A round cable, 6.8 mm thick, leaves a motor's sensor cover through a sloping face, under a clamped cap. Seal both the cable and the cap's joint with one piece, to IP65.

Origin: where the cable's axis meets the face; x across, y up the slope. The cap covers x ±11.6 and y -9.2 to 7.0, and stops 0.9 mm above the face. Its stops are 3.6 mm in diameter, at x ±9.2, y -0.7. A peg enters a 1.6 mm hole at x 9.8, y 2.6. Screws and peg hole aren't tight, so keep them outside the seal.

The opening below is 20.3 mm wide and 14.7 long, from y -8.3 to 6.4, but only 13 wide from y -3.8 upward. Two ribs beside the cable end 2.2 mm below the face. A hexagon ferrule on the cable, 8.2 mm across flats, presses from above.

It is needed 100,000 times a year and sees up to 87 °C.

Two sealing jobs in one piece mean a plate with a sleeve, which sheet can't give, so it is moulded in nitrile.

The plate is 1.2 mm thick and squeezed to 0.9, by 25%. It measures 22.9 x 16.6 mm, about as much as the cap's underside. On each side a notch from y -2.6 to 3.5 leaves stop, screw and peg outside the sealed line. Between the notches the plate is 14.6 mm wide and still laps the 13 mm opening by 0.8 mm a side. At the upper end the cap presses only 0.6 mm of it beyond the opening. That is the narrowest land, and the place to watch in the water test. Both notches are alike, though only one side has a peg.

The sleeve is 9.2 mm in diameter and reaches 2.2 mm down to the ribs, which stop it from being pushed in. Its bore is 6.2 mm, so it grips the 6.8 mm cable with 0.6 mm of stretch over sleeve and plate together. The wall round the cable is 1.5 mm.

The model, in build123d:

```python
"""Outlet seal."""

import math
from build123d import *

EDGE_R = 0.5
DRAFT = 2
COVER_TAPER = 0.3
TOWER_HALF = 11.8
CAP_FRONT, CAP_REAR = -9.6, 7.6
CAP_SCREW_X, CAP_SCREW_Y = 9.2, -0.7
CAP_PEG = (9.8, 2.6)
CAP_PEG_HOLE = 1.6
CAP_STOP_D = 3.6
OUTLET_SEAL_T, OUTLET_GAP = 1.2, 0.9
SLEEVE_D, SLEEVE_L = 9.2, 2.2
CABLE_D = 6.8
CABLE_GRIP = 0.6  # the seal's bore is so much narrower than the cable
CAP_SCREWS = [(CAP_SCREW_X, CAP_SCREW_Y), (-CAP_SCREW_X, CAP_SCREW_Y)]
CAP_HALF = TOWER_HALF - COVER_TAPER / 2

with BuildPart() as seal:
    with BuildSketch(Plane.XY.offset((OUTLET_GAP - OUTLET_SEAL_T) / 2)):
        with Locations((0, (CAP_FRONT + CAP_REAR) / 2)):
            RectangleRounded(2 * CAP_HALF - 0.4, CAP_REAR - CAP_FRONT - 0.6, EDGE_R)
        with Locations(*[(x + math.copysign(3, x), y - CAP_STOP_D / 2 - 0.1) for x, y in CAP_SCREWS]):  # screws and peg stand outside the sealed line
            RectangleRounded(6 + CAP_STOP_D + 0.2, CAP_PEG[1] - CAP_SCREW_Y + (CAP_STOP_D + CAP_PEG_HOLE) / 2 + 0.2, CAP_STOP_D / 2, align=(Align.CENTER, Align.MIN), mode=Mode.SUBTRACT)
    extrude(amount=OUTLET_SEAL_T)
    with BuildSketch():
        Circle(SLEEVE_D / 2)
    extrude(amount=-SLEEVE_L, taper=DRAFT)
    Cylinder((CABLE_D - CABLE_GRIP) / 2, 3 * SLEEVE_L, mode=Mode.SUBTRACT)

result = seal.part
```
